Two of these carry a sheet-steel shelf, 386 mm deep, on the side of an instrument cart. People will lean on it.

Take the lower screw on the cart's wall as datum. The second M6 screw is 70 mm above it. The shelf's underside lies 136 mm above the datum. Its rear lip hangs down to 92.5 mm, within 2 mm of the wall, and its front lip starts 385 mm from the wall.

Worst case is 300 N on an outer corner of the shelf. Worked down to one bracket, that is 353 N at 386 mm from the wall. It is used indoors, in dry air. Yearly need: 300.

At the wall the moment is 353 × 386 = 136 N m, so depth matters more than thickness. I cut a gusset from 3 mm DC01, 150 mm deep at the wall and tapering to 20 mm at its tip, 350 mm out. At the tip the stress is 353 × 36 / (3 × 20² / 6) = 64 MPa.

Two 32 mm flanges are folded the same way. The upper one lies under the shelf and is spot-welded to it. The other lies on the wall and stops 4 mm below the shelf's lip. The gusset starts 6 mm from the wall, so the lip passes behind it.

The wall flange reaches 20 mm below the lower screw, which gives the upper screw a 90 mm lever. It still pulls with about 1.4 kN. With 13 mm from screw to bend and some 60 mm of flange working, that is about 200 MPa, near yield. This is the weak place, and I want it load-tested at the corner.

The model, in build123d:

```python
"""Shelf bracket.

The wall's face is y = 0, and the shelf lies toward -y. z = 0 is the bracket's lower edge, 20 below the lower screw.
SHELF_Z (the shelf's top), BRACKET_Z and BRACKET_SCREWS_Z are heights from the floor."""

from functools import cache
from build123d import *

UP = (0, 0, 1)
REAR = (1, 0, 0)
FAR = (0, 1, 0)
THIN = 1.5
HEAVY = 3
CLEAR = {3: 3.4, 4: 4.5, 5: 5.5, 6: 6.6, 8: 9}
SHELF_H = 45
SHELF_Z = 667.5
BRACKET_Z = 510
BRACKET_L = 350
BRACKET_FLANGE = 32
BRACKET_SCREWS_Z = (530, 600)


def facing(point, way, x_dir=None):
    """A place whose z points along way."""
    return Location(Plane(origin=point, x_dir=x_dir, z_dir=way))


def holes(points, way, d, depth, mouth=0):
    """Holes in the face that looks along way; mouth is the diameter of a 90 degree countersink or lead-in."""
    with Locations(*[facing(p, way) for p in points]):
        Cylinder(d / 2, depth, align=(Align.CENTER, Align.CENTER, Align.MAX), mode=Mode.SUBTRACT)
        if mouth:
            Cone(d / 2, mouth / 2, (mouth - d) / 2, align=(Align.CENTER, Align.CENTER, Align.MAX), mode=Mode.SUBTRACT)


def flange(a, b, out, up, t, height=0, over=0, outline=None):
    """A square flange on the edge from a to b of a sheet's outer face, bent toward up.

    It is height tall outside, and over wider than its bend at each end; or its outer face runs on from b through outline."""
    a, b, out, up = Vector(a), Vector(b), Vector(out), Vector(up)
    revolve(Face(Wire.make_polygon([a, b, b + up * t, a + up * t])), Axis(a + up * 2 * t, out.cross(up)), 90)
    a, b, along = a + (out + up) * 2 * t, b + (out + up) * 2 * t, (b - a).normalized() * over
    leg = [a, b, *outline] if outline else [a - along, b + along, b + along + up * (height - 2 * t), a - along + up * (height - 2 * t)]
    extrude(Face(Wire.make_polygon(leg)), amount=t, dir=-out)


@cache
def make_shelf_bracket():
    x, y, top = -BRACKET_FLANGE / 2 - HEAVY, -2 * HEAVY, SHELF_Z - THIN - BRACKET_Z - 2 * HEAVY
    with BuildPart() as bracket:
        with BuildSketch(Plane.YZ.offset(x)):
            Polygon((y, 0), (y, top), (-BRACKET_L, top), (-BRACKET_L, top - 20), (y - 20, 0), align=None)
        extrude(amount=HEAVY)
        flange((x, y, 0), (x, y, SHELF_Z - SHELF_H - BRACKET_Z - 4), FAR, REAR, HEAVY, BRACKET_FLANGE)
        flange((x, -BRACKET_L, top), (x, y - 5, top), UP, REAR, HEAVY, BRACKET_FLANGE)
        holes([(0, 0, z - BRACKET_Z) for z in BRACKET_SCREWS_Z], FAR, CLEAR[6] + 0.4, HEAVY)
    return bracket.part


result = make_shelf_bracket()
```
